- Joins two base modules at a corner of a motion platform and carries that corner on the floor.
- Datum: the levelling foot's axis; x across, y away from the machine's centre. The foot has an M24 stud and is set for height here. Worst load 3 kN.
- The two base modules lie on top, one each side, with M10 bolts at (±182.9, 41.2) and (±72.0, −22.8).
- Screw heads 13 mm across hang from them at (±172.7, −16.1) and (±99.1, −58.6), and must stay reachable from below.
- A swivel castor hangs underneath, centred at (0, −118), with four M8 bolts on 80 × 60 mm. It carries about 1 kN when the machine is rolled.
- Two crank stops stand on top, each held by two M8 screws from below, at (±67.9, −114.6) and (±59.9, −100.8).
- Indoor use; 300 a year.

Everything mates on two parallel faces, so a flat plate does the whole job: S235, 10 mm, laser-cut with all its holes, then powder-coated. It measures about 470 × 234 mm.

The foot screws straight into an M24 thread in the plate. At 3 kN, roughly half of the thread's cylinder, π × 24 × 10/2 = 377 mm², sees 8 MPa, so no welded boss is needed. At least 18 mm of metal stays round the hole.

Between the inner M10 bolts, 144 mm apart, the foot bends the plate with 3000 × 144/4 = 108 N m. If only the 110 mm nearest the foot works, less the 24 mm hole, that is 75 MPa against a yield of 235.

The hanging screw heads lie in 18 mm holes, which leave 2.5 mm all round. The outline widens from the foot's lug to two wings that follow the base plates.

The model, in CadQuery:

```python
"""Foot plate. Joins two modules at a corner, and carries the castor, the foot and two stops. Its short M24 thread bears the foot's 3 kN 15 times over."""

import math
import cadquery as cq

GEAR_X = 333
GEAR_Y = 378
HANDS = (1, -1)
PLATE = 10
CLEAR = {3: 3.4, 4: 4.5, 5: 5.5, 6: 6.6, 8: 9, 10: 11}  # ISO 273 medium
GEAR_HOLE_X = 50
GEAR_HOLE_Y = 42.5
GEAR_FEET = [(x, y) for x in (GEAR_HOLE_X, -GEAR_HOLE_X) for y in (GEAR_HOLE_Y, -GEAR_HOLE_Y)]
BASE_END = 440
BASE_OUT = 102
JOIN_BOLTS = [(427.5, 80), (427.5, -48)]  # base plate, doubler and foot plate
FOOT_R, FOOT_LUG, FOOT_PLATE_IN = 558, 30, 385
FOOT_STUD = 24
CASTOR_R = 440
CASTOR_HOLES = (80, 60)
CRANK_FACE = 110
CRANK_T = 25
STOP_Y = CRANK_T / 2 - CRANK_FACE
STOP_SCREWS = (17, 33)
COS30 = math.cos(math.radians(30))


def outline(thickness, *corners):
    """A plate through corners (x, y), or (x, y, radius) where they are rounded."""
    body = cq.Workplane("XY").polyline([c[:2] for c in corners]).close().extrude(thickness)
    for x, y, radius in (c for c in corners if len(c) == 3):
        corner = cq.selectors.NearestToPointSelector((x, y, thickness / 2))
        body = body.edges("|Z").edges(corner).fillet(radius)
    return body


def symmetric(*half):
    """The corners of one half, and their mirror images across x = 0."""
    return [*half, *((-c[0], *c[1:]) for c in reversed(half) if c[0])]


def in_corner(x, y, *radius):
    """A point of a module in the coordinates of the foot plate under it."""
    return (COS30 * (y + GEAR_Y) - x / 2, COS30 * x + (y + GEAR_Y) / 2 - FOOT_R, *radius)


def square(x, y=None):
    return [(i * x / 2, j * (y or x) / 2) for i in HANDS for j in HANDS]


heel = GEAR_X + 22
half = [(FOOT_LUG - 6, FOOT_LUG, 22), (FOOT_LUG + 6, -4, 18), in_corner(BASE_END, -48, 30), in_corner(BASE_END, BASE_OUT, 5),
        in_corner(heel, BASE_OUT, 8), in_corner(heel, -62, 10), in_corner(GEAR_X, -78, 10), (58, FOOT_PLATE_IN - FOOT_R, 15)]
plate = (
    outline(PLATE, *symmetric(*half))
    .faces(">Z").workplane(origin=(0, 0, 0))
    .pushPoints([(0, 0)]).hole(FOOT_STUD)
    .pushPoints(symmetric(*[in_corner(*at) for at in JOIN_BOLTS])).hole(CLEAR[10])
    .pushPoints(symmetric(*[in_corner(GEAR_X + x, y) for x, y in GEAR_FEET[:2]])).hole(18)  # round the gearbox screws' heads
    .pushPoints([(x, y + CASTOR_R - FOOT_R) for x, y in square(*CASTOR_HOLES)]).hole(CLEAR[8])
    .pushPoints(symmetric(*[in_corner(GEAR_X + x, STOP_Y) for x in STOP_SCREWS])).hole(CLEAR[8])
)

result = plate
```
